- Insulating shell round a 12 kV vacuum interrupter, 104 mm across; it holds the fixed contact's end. Datum: pole axis at the lower joint, −y forward, mm.
- Lower housing: M6 screws at (±28, −83) and (±62, 62); a lip rises 25 inside, 131 wide and from y = −54 to 69, with a gap at the front, 90 wide at its foot, for the lower terminal.
- Lower terminal, 70 × 12, leaves forward at z 0–12.
- Terminal disc, 119 across, comes from below; top at z = 282, M6 screws at (±46, ±12). Upper terminal, 70 × 12, enters from the front at z 267–279.
- A heat dome's foot, 38 across, stands on the disc.
- Screwed cap: thread 126 × 2, z 292–310.
- Loads: disc pushes up with 1,640 N; 700 N sideways at the upper terminal.
- 16 W of heat; cooling air must leave at the front, above the lower terminal.
- Poles stand 210 apart. Dusty, indoors. 3,600 a year.

This shell must insulate and also hold down 1,640 N for years. At 3,600 a year an injection mould pays, and I choose flame-retardant clear polycarbonate with 3.5 mm walls, which thin to 3.0 mm at the flat sides just above the joint's band.

The disc pushes against a 3 mm roof. Twelve radial ribs, 12 mm high, carry that force out to the wall; the flat roof alone would bend.

The body narrows from 164 mm deep at the joint to 130 mm round at the top. That slope, over 3 degrees at front and back and about 1 at the sides, also frees it from the core. Flat sides at the joint leave 70 mm between neighbouring poles.

A slot 72.6 mm wide admits the upper terminal. The front window, 42 mm wide at its foot, reaches 63 mm above the lower terminal and lets warm air out.

The screw holes are wide enough for steel limiters 8.5 mm across. These take the screws' preload, under which polycarbonate would creep. With the side pull I estimate 37 MPa against a yield of 60, still to be tested.

CAD program (CadQuery, mm):

```python
"""Upper housing."""

from math import asin, atan2, cos, degrees, hypot, pi, radians, sin, sqrt
import cadquery as cq

BAR_W = 70
BAR_T = 12
LOWER_BAR_Z = 248
UPPER_BAR_Z = 515
UPPER_BAR_TOP = UPPER_BAR_Z + BAR_T
WALL, WEB, RIB_T, ROOT_R, MOULD_PLAY = 3.5, 3, 2.4, 1, 0.3
DISC_D = 119
DISC_T = 15
DISC_TOP, DISC_SEAT_R = UPPER_BAR_Z + DISC_T, DISC_D / 2 + MOULD_PLAY
DISC_SCREWS = [(a * 46, b * 12) for b in (-1, 1) for a in (-1, 1)]
BAR_SLOT = BAR_W / 2 + MOULD_PLAY
JOINT_R, JOINT_FLAT, BAND_H, BAND_STEP = 82, 70, 20, 0.7
FRONT_LUGS = [(-28, -83), (28, -83)]
BACK_LUGS = [(-62, 62), (62, 62)]
LUG_D = 14
LUG_H = 26
JOINT_LUGS = FRONT_LUGS + BACK_LUGS
LUG_REACH = 24
LUG_DRAFT = 1
LUG_ROOT = 1.8
LIMITER_D = 8.5
UPPER_H = DISC_TOP - LOWER_BAR_Z
CONE_R, CONE_H, COLLAR_R = JOINT_R - BAND_STEP, 255, 65
VENT_W, VENT_TOP, VENT_CORNER = 42, 323, 4
CAP_Z = 540
CAP_WALL = 3
CAP_THREAD = 126
RIM_H = 21
NECK_H = RIM_H - CAP_WALL
ROOF_RIBS, RIB_H = 12, 12
DOME_FOOT = 19


def outline(corners):
    """A polygon of corners (u, v) or (u, v, radius)."""
    points = [corner[:2] for corner in corners]
    sketch = cq.Sketch().polygon(points + points[:1])
    for u, v, *radius in corners:
        if radius:
            sketch = sketch.reset().vertices(cq.selectors.NearestToPointSelector((u, v, 0))).fillet(radius[0])
    return sketch.reset()


def on_wall(piece, places):
    """A housing's lugs point outward: on the diagonal at the corners, straight ahead at the front."""
    return [
        piece.rotate((0, 0, 0), (0, 0, 1), degrees(atan2(y, x if abs(x) == abs(y) else 0))).translate((x, y, 0))
        for x, y in places
    ]


def lug(d, h):
    """A round ear whose flanks spread toward the wall."""
    r, spread = d / 2, radians(LUG_DRAFT)
    ear, root = (r * sin(spread), r * cos(spread)), (-LUG_REACH, (r + LUG_REACH * sin(spread)) / cos(spread))
    return (
        cq.Workplane("XY")
        .moveTo(ear[0], -ear[1])
        .threePointArc((r, 0), ear)
        .lineTo(*root)
        .lineTo(root[0], -root[1])
        .close()
        .extrude(h)
    )


def pocket(sketch, depth, corner=WEB):
    """A blind pocket that rises from a sketch, with draft, round corners and a rounded floor."""
    return (
        sketch.extrude(depth, taper=1)
        .edges("not(<Z or >Z)").fillet(corner)
        .faces(">Z").edges().fillet(ROOT_R)
    )


def lug_niche(d, hole, flank=WEB):
    """It hollows a lug behind its eye."""
    r, y = hole / 2 + WEB, d / 2 - flank
    x = sqrt(r * r - y * y)
    return (
        cq.Workplane("XY")
        .moveTo(-LUG_REACH, -y)
        .lineTo(-x, -y)
        .threePointArc((-r, 0), (-x, y))
        .lineTo(-LUG_REACH, y)
        .close()
    )


def roof_bay(inner, outer):
    """The room between two of the roof's ribs."""
    step, half_rib = 2 * pi / ROOF_RIBS, (RIB_T - 0.4) / 2
    a, b = asin(half_rib / inner), asin(half_rib / outer)

    def at(r, angle):
        return r * cos(angle), r * sin(angle)

    return (
        cq.Workplane("XY")
        .moveTo(*at(inner, a))
        .lineTo(*at(outer, b))
        .threePointArc(at(outer, step / 2), at(outer, step - b))
        .lineTo(*at(inner, step - a))
        .threePointArc(at(inner, step / 2), at(inner, a))
        .close()
    )


def upper_section(z, grow=0):
    """The upper housing's outline: its flat sides swell into the round on the way up."""
    share, foot, head = z / CONE_H, CONE_R + grow, COLLAR_R + grow
    r = foot + (head - foot) * share
    x = r * JOINT_FLAT / JOINT_R
    y, side = sqrt(r * r - x * x), r - foot * (1 - x / r) * (1 - share)
    rim = cq.Workplane("XY", origin=(0, 0, z)).moveTo(-x, -y).threePointArc((0, -r), (x, -y))
    if z:
        rim = rim.threePointArc((side, 0), (x, y))
    else:
        rim = rim.lineTo(x, y)
    rim = rim.threePointArc((0, r), (-x, y))
    if z:
        rim = rim.threePointArc((-side, 0), (-x, -y))
    return rim.close().val()


def loft(*sections):
    return cq.Workplane(obj=cq.Solid.makeLoft(list(sections), True))


def doorway(w, z0, z1, radius):
    """An opening in a housing's front, with drafted jambs."""
    lean = (z1 - z0) / 50
    return outline([(-w / 2, z0), (w / 2, z0), (w / 2 - lean, z1, radius), (lean - w / 2, z1, radius)])


def terminal_notch():
    return outline([(-BAR_SLOT - 0.3, 0), (BAR_SLOT + 0.3, 0), (BAR_SLOT, BAR_T, ROOT_R), (-BAR_SLOT, BAR_T, ROOT_R)])


def terminal_slot():
    u, z0, z1 = BAR_SLOT + 1, UPPER_BAR_Z - LOWER_BAR_Z - 1, UPPER_BAR_TOP - LOWER_BAR_Z + 1
    return outline([(-u, z0, 3), (u, z0, 3), (u, z1, 3), (-u, z1, 3)])


def at_lug_root(edge):
    """The edges where the lugs meet the wall."""
    c = edge.Center()
    return 0.1 < c.z < LUG_H + 1 and hypot(c.x, c.y) < CONE_R


roof, shoulder, top = UPPER_H + WEB, CAP_Z - LOWER_BAR_Z - 0.5, CAP_Z + NECK_H - LOWER_BAR_Z
hub, neck = DOME_FOOT + 1.5, CAP_THREAD / 2

housing = loft(upper_section(0), upper_section(CONE_H))
for ear in on_wall(lug(LUG_D, LUG_H), JOINT_LUGS):
    housing = housing.union(ear)
housing = housing.edges().filter(at_lug_root).fillet(LUG_ROOT + BAND_STEP)

# band round the joint
housing = housing.union(
    loft(upper_section(0, BAND_STEP), upper_section(BAND_H - 2, BAND_STEP), upper_section(BAND_H + 2, -BAND_STEP))
)
housing = housing.cut(
    loft(upper_section(0, BAND_STEP - WALL), upper_section(WEB, -WALL), upper_section(CONE_H, -WALL))
)

# the ribbed roof carries the contact force to the wall
bay = (
    pocket(roof_bay(hub + WEB, neck - WEB - 0.1), RIB_H + 2, 1.3 * ROOT_R)
    .rotate((0, 0, 0), (1, 0, 0), 180)
    .translate((0, 0, roof + RIB_H + 2))
)
# half the section of the roof, as (r, z)
profile = outline([
    (hub, UPPER_H),
    (DISC_SEAT_R, UPPER_H, ROOT_R),
    (COLLAR_R - WALL, CONE_H),
    (COLLAR_R, CONE_H),
    (neck, shoulder),
    (neck, top, CAP_WALL / 2),
    (neck - WEB + 0.3, top),
    (neck - WEB + 0.1, roof + RIB_H, ROOT_R),
    (hub + 0.3, roof + RIB_H),
])
ribbed_roof = cq.Workplane("XZ").placeSketch(profile).revolve(360, (0, 0, 0), (0, 1, 0))
for i in range(ROOF_RIBS):
    ribbed_roof = ribbed_roof.cut(bay.rotate((0, 0, 0), (0, 0, 1), i * 360 / ROOF_RIBS))
ribbed_roof = ribbed_roof.cut(
    cq.Workplane("XY", origin=(0, 0, UPPER_H))
    .pushPoints(DISC_SCREWS)
    .circle((LIMITER_D + 0.2) / 2)
    .extrude(WEB)
)
housing = housing.union(ribbed_roof)

for opening in (terminal_slot(), terminal_notch(), doorway(VENT_W, 0, VENT_TOP - LOWER_BAR_Z, VENT_CORNER)):
    housing = housing.cut(cq.Workplane("XZ").placeSketch(opening).extrude(2 * JOINT_R))

housing = housing.cut(
    cq.Workplane("XY").pushPoints(JOINT_LUGS).circle((LIMITER_D + 0.6) / 2).extrude(LUG_H, taper=0.5)
)
for niche in on_wall(pocket(lug_niche(LUG_D, LIMITER_D), LUG_H - WEB), JOINT_LUGS):
    housing = housing.cut(niche)

result = housing
```
